- Half of the joint between a drone's leg and its landing skid. Two equal halves close round both tubes.
- Datum: the skid's axis, where the leg's axis meets it at 90°.
- Skid: 10 mm tube, runs straight through.
- Leg: 12 mm tube, ends 6.5 mm from the skid's axis. A 2.7 mm hole crosses it 19 mm from that axis, square to both tubes.
- Foam sleeves on the skid leave 28 mm of its length free. The ground is 9 mm below the skid's axis.
- Hard landing: 115 N up on the skid, 94 mm from the leg, so 10.8 N m to carry across the joint.
- Grass, grit and sun; must come apart for repair.
- 2,000 a year.

A hard landing tries to twist the leg out of the skid, so the joint wraps both tubes. Glass-filled nylon (PA6-GF30) is tough enough to try for this, and one mould makes both halves because the part is symmetrical about the leg.

The half is 28 mm long and rises to 26 mm, which gives the leg a seat almost 20 mm deep. Walls round the tubes are 2 mm, but the one between the leg's end and the skid thins to 1 mm. Two ears, 4.25 mm thick, take M2.5 bolts at 10.5 mm from the leg's axis and 10 mm above the skid's axis, close into both corners. A third bolt goes through a flat pad and the leg's cross hole, so the leg can't pull out.

Each half stops 0.25 mm short of the middle, so the bolts grip the tubes first. Grooves and holes all open toward that face, and the mould needs no slides. 
Two more M2.5 bolts go straight through the skid's axis, 10 mm to each side of the leg's axis, on flat pads as high as the third bolt's. Without them the half is too weak under the skid: the hard landing presses one end of the grip down with about 520 N, 260 N on each half's 2 mm lip, and 260 N x 6 mm on a section of 14 x 2 mm gives about 170 MPa, where damp PA6-GF30 breaks at about 110 MPa. With them, 10.8 N m over 20 mm puts 540 N on a bolt, so 270 N on 2.5 x 3.5 mm of each half, about 31 MPa.

These bolts have 0.2 mm of play in their holes, and the lips bend that far first. A straight lip 6 mm long would then reach 3 x 6000 MPa x 2 mm x 0.2 mm / (2 x 36 mm²), or 100 MPa; the curved lip is longer, so it stays below that. The skid needs two 2.7 mm cross holes for the bolts, 10 mm to each side of the leg's axis and square to both tubes, and its designer is asked to add them. The twisting strength is still to be tested.

The part in FreeCAD (millimetres):

```python
"""Tee half. The skid lies along x, the leg rises along y; two halves close on z = 0."""

import math

import FreeCAD as App
import Part
from FreeCAD import Vector

WALL = 2
DRAFT = 1
M25_CLEAR = 2.7
LEG_D = 12
SOCKET_PAD = 8.5
SKID_D = 10
TEE_LENGTH, TEE_HIGH, TEE_SEAT, TEE_BOLT, TEE_EAR, TEE_WEB, TEE_SPLIT = 28, 26, 6, 19, (10.5, 10), 4.5, 0.5
TEE_BOLTS = [(-TEE_EAR[0], TEE_EAR[1]), TEE_EAR]
SKID_BOLTS = [(-10, 0), (10, 0)]  # through cross holes in the skid: they spare the lips under it in a hard landing


def drafted_prism(points, z, height, draft):
    """Prism on a counterclockwise outline, its sides leaning inwards; inside corners open into cones."""
    inset = height * math.tan(math.radians(draft))
    up = Vector(0, 0, height)
    base = [Vector(x, y, z) for x, y in points]
    normals = [Vector(0, 0, 1).cross(q - p).normalize() for p, q in zip(base, base[1:] + base[:1])]
    corners = []
    for i, p in enumerate(base):
        n0, n1 = normals[i - 1], normals[i]
        if n0.cross(n1).z > 0:
            corner = p + up + (n0 + n1) * (inset / (1 + n0.dot(n1)))
            corners.append((corner, corner))
        else:
            corners.append((p + up + n0 * inset, p + up + n1 * inset))

    faces = [Part.Face(Part.makePolygon(base + base[:1]))]
    rim = []
    for i, p in enumerate(base):
        n0, n1 = normals[i - 1], normals[i]
        a, b = corners[i]
        if n0.cross(n1).z < 0:
            middle = p + up + (n0 + n1).normalize() * inset
            rim.append(Part.Arc(a, middle, b).toShape())
            faces.append(Part.makeLine(p, a).revolve(p, Vector(0, 0, -1), math.degrees(n0.getAngle(n1))))
        j = (i + 1) % len(base)
        end = corners[j][0]
        rim.append(Part.makeLine(b, end))
        faces.append(Part.Face(Part.makePolygon([p, base[j], end, b, p])))
    faces.append(Part.Face(Part.Wire(rim)))
    return Part.Solid(Part.Shell(faces))


skid_r, leg_r, half = SKID_D / 2 + WALL, LEG_D / 2 + WALL, TEE_LENGTH / 2
skid = Part.makeCylinder(skid_r, TEE_LENGTH + 2, Vector(half + 1, 0, 0), Vector(-1, 0, 0))
leg = Part.makeCylinder(leg_r, TEE_HIGH, Vector(0, TEE_SEAT - WALL + TEE_HIGH, 0), Vector(0, -1, 0))
web = Part.makeBox(TEE_LENGTH + 2, TEE_HIGH - 1, TEE_WEB, Vector(-half - 1, 2, 0))
# flat pads
pads = [Part.makeCone(3.6, 3.3, SOCKET_PAD, Vector(x, y, 0)) for x, y in [(0, TEE_BOLT)] + SKID_BOLTS]
tee = skid.multiFuse([leg, web] + pads).removeSplitter()

shoulder = TEE_EAR[1] + 3
outline = [(-half, -skid_r - 1), (half, -skid_r - 1), (half, shoulder), (leg_r + 0.5, TEE_BOLT), (leg_r + 0.5, TEE_HIGH),
           (-leg_r - 0.5, TEE_HIGH), (-leg_r - 0.5, TEE_BOLT), (-half, shoulder)]
tee = tee.common(drafted_prism(outline, TEE_SPLIT / 2, SOCKET_PAD + 1, DRAFT))

tee = tee.cut(Part.makeCylinder(SKID_D / 2, TEE_LENGTH + 2, Vector(half + 1, 0, 0), Vector(-1, 0, 0)))
tee = tee.cut(Part.makeCylinder(LEG_D / 2, TEE_HIGH, Vector(0, TEE_SEAT + TEE_HIGH, 0), Vector(0, -1, 0)))
for x, y in TEE_BOLTS + [(0, TEE_BOLT)] + SKID_BOLTS:
    tee = tee.cut(Part.makeCylinder(M25_CLEAR / 2, SOCKET_PAD + 1, Vector(x, y, 0)))

result = tee.removeSplitter()
Part.show(result)
```
